A wire feeder of 4.2 kg rides behind the elbow of a welding robot and needs a support, 400 a year. The elbow housing offers an upright face with four M6 threads, 24 mm apart across and 36 mm apart in height; their centre is the datum. The feeder's level foot lies 66 mm above it. Its four M6 threads point down, 34 and 90 mm behind the face and 16 and 68 mm to the left. An insulating pad, 78 × 74 mm and 6.35 mm thick, goes under the foot, and insulating bushes 8.5 mm across surround the screws from below. The feeder's centre of mass is 84 mm above its foot, and moves load it with up to 3 g in any direction among spatter and dust.

An upright face and a level foot ask for an angle, so one bend in one plate does the job. A casting would need a pattern, and a welded angle a jig.

The shelf's top lies 59.65 mm above the datum, which leaves exactly the pad's thickness under the foot. It is 114 mm wide and reaches 107 mm back, at least 6 mm past the pad's free edges. Its four holes are 9 mm, to pass the bushes; those in the leg are 6.6 mm for M6.

At 3 g the feeder pushes with about 124 N, some 132 mm above the upper mounting screws: 16 N m. Across the leg there, less two holes, 6.35 mm S235 sees about 24 MPa on average. The thickness is there for stiffness. The inside bend radius is 8 mm, more than the thickness, so the plate doesn't crack. The corners are rounded by 8 mm, and the part is painted.

The part in OpenSCAD (millimetres):

```openscad
// Feeder bracket.
//
// X points forward, Y to the left and Z up. The datum, the centre of the housing's four threads, lies at (-78, 6, 0).

$fn = 96;
eps = 0.01;

CLEARANCE_6 = 6.6;
CLEARANCE_8 = 9;

function corners(half_u, half_v, at = [0, 0]) =
    [for (s = [[1, -1], [1, 1], [-1, 1], [-1, -1]]) [at[0] + s[0] * half_u, at[1] + s[1] * half_v]];

BRACKET_X = -78;
BRACKET_HOLES = corners(12, 18, [6, 0]);
FEEDER_FOOT_Z = 66;
INSULATOR = 6.35;

// bracket: thickness, inside radius, reach, lower edge, sides
SHELF = 6.35;
SHELF_BEND = 8;
SHELF_BACK = -185;
SHELF_LOW = -28;
SHELF_Y = [-22, 92];

SHELF_TOP = FEEDER_FOOT_Z - INSULATOR;
SHELF_CORNER = 8;
FEEDER_FOOT = [-140, 48];
SHELF_HOLES = corners(28, 26, FEEDER_FOOT);

outer = BRACKET_X - SHELF;
under = SHELF_TOP - SHELF;

// A block in X and Z whose upper front corner is rounded about the centre of the bend.
module bend_block(r, over = 0) {
    x = outer - SHELF_BEND;
    z = under - SHELF_BEND;
    back = SHELF_BACK - over;
    low = SHELF_LOW - over;
    hull() {
        translate([x, z]) circle(r);
        polygon([[back, low], [x + r, low], [back, z + r]]);
    }
}

module angle() {
    difference() {
        bend_block(SHELF_BEND + SHELF);
        bend_block(SHELF_BEND, over = 1);
    }
}

// The waste outside a rounded corner at the origin.
module corner_waste(r) {
    difference() {
        translate([-eps, -eps]) square(r + eps);
        translate([r, r]) circle(r);
    }
}

module bracket() {
    difference() {
        translate([0, SHELF_Y[1], 0])
            rotate([90, 0, 0])
                linear_extrude(SHELF_Y[1] - SHELF_Y[0]) angle();

        // shelf: rear corners and the feeder's holes
        translate([0, 0, under - eps])
            linear_extrude(SHELF + 2 * eps) {
                for (i = [0, 1])
                    translate([SHELF_BACK, SHELF_Y[i]]) rotate(-90 * i) corner_waste(SHELF_CORNER);
                for (p = SHELF_HOLES)
                    translate(p) circle(d = CLEARANCE_8);
            }

        // upright: lower corners and the housing's holes
        translate([outer - eps, 0, 0])
            rotate([90, 0, 90])
                linear_extrude(SHELF + 2 * eps) {
                    for (i = [0, 1])
                        translate([SHELF_Y[i], SHELF_LOW]) rotate(90 * i) corner_waste(SHELF_CORNER);
                    for (p = BRACKET_HOLES)
                        translate(p) circle(d = CLEARANCE_6);
                }
    }
}

bracket();
```
